Two sealed batteries of 14.5 kg stand side by side in a folded metal pan inside a survey boat. Each is 165 × 197 mm at its base. They need something under them that stops them sliding and keeps their cases off the metal while the boat pitches or rides in a van.

From the pan's centre, its flat floor measures 344 × 199 mm before the sides bend up. Four screw heads, 9.5 mm across and 2.75 mm high, stand on it at X ±140, Y ±80 mm. Two upright M6 rods for the hold-down pass at X 0, Y ±50. The batteries must not rest on the screws. Damp air, 20 a year.

Grip, padding and clearance over the screws all come from one sheet of rubber. EPDM stands damp and ageing well. The weight is spread thin: 284 N over two bases of 165 × 197 mm is about 4 kPa, so the sheet hardly compresses.

It is 4 mm thick, because the screw heads are 2.75 mm high. At that thickness the heads sit 1.25 mm below the surface. A 3 mm sheet would leave 0.25 mm, which is too small a margin: 3 mm rubber sheet is commonly sold within ±0.3 mm, and at 2.7 mm the heads would stand 0.05 mm proud and the batteries rest on them. A 4 mm sheet that is 0.4 mm thin still leaves 0.85 mm over the heads. The screws must be fully home all the same.

The mat measures 342 × 197 mm with 5 mm corners, 1 mm inside the flat floor on every side, so its edges don't ride up the bends. Six 12 mm holes clear the four heads and the two rods. With one size for all six, nothing can be mixed up, and the mat fits either way round. It is laser-cut from sheet and simply laid in.

The part in CadQuery (millimetres):

```python
"""Battery mat."""

import cadquery as cq

BEARER_Y = 80
BEARER_PITCH = 280
BATTERY = (165, 197, 170)
BATTERY_GAP = 12
FOLD_R = 2
MAT_T = 4  # a thin sheet must still clear the 2.75 mm screw heads
PAN_PLAY = 3
ROD_Y = 50
PAN_L, PAN_W = 2 * BATTERY[0] + BATTERY_GAP + 2 * PAN_PLAY, BATTERY[1] + 2 * PAN_PLAY
BEARER_SCREWS = [(x, y) for x in (-BEARER_PITCH / 2, BEARER_PITCH / 2) for y in (-BEARER_Y, BEARER_Y)]

result = (
    cq.Workplane("XY")
    .rect(PAN_L - 3 * FOLD_R, PAN_W - 3 * FOLD_R)
    .extrude(MAT_T)
    .edges("|Z")
    .fillet(5)
    .cut(
        cq.Workplane("XY")
        .pushPoints(BEARER_SCREWS + [(0, ROD_Y), (0, -ROD_Y)])
        .circle(6)
        .extrude(MAT_T)
    )
)
```
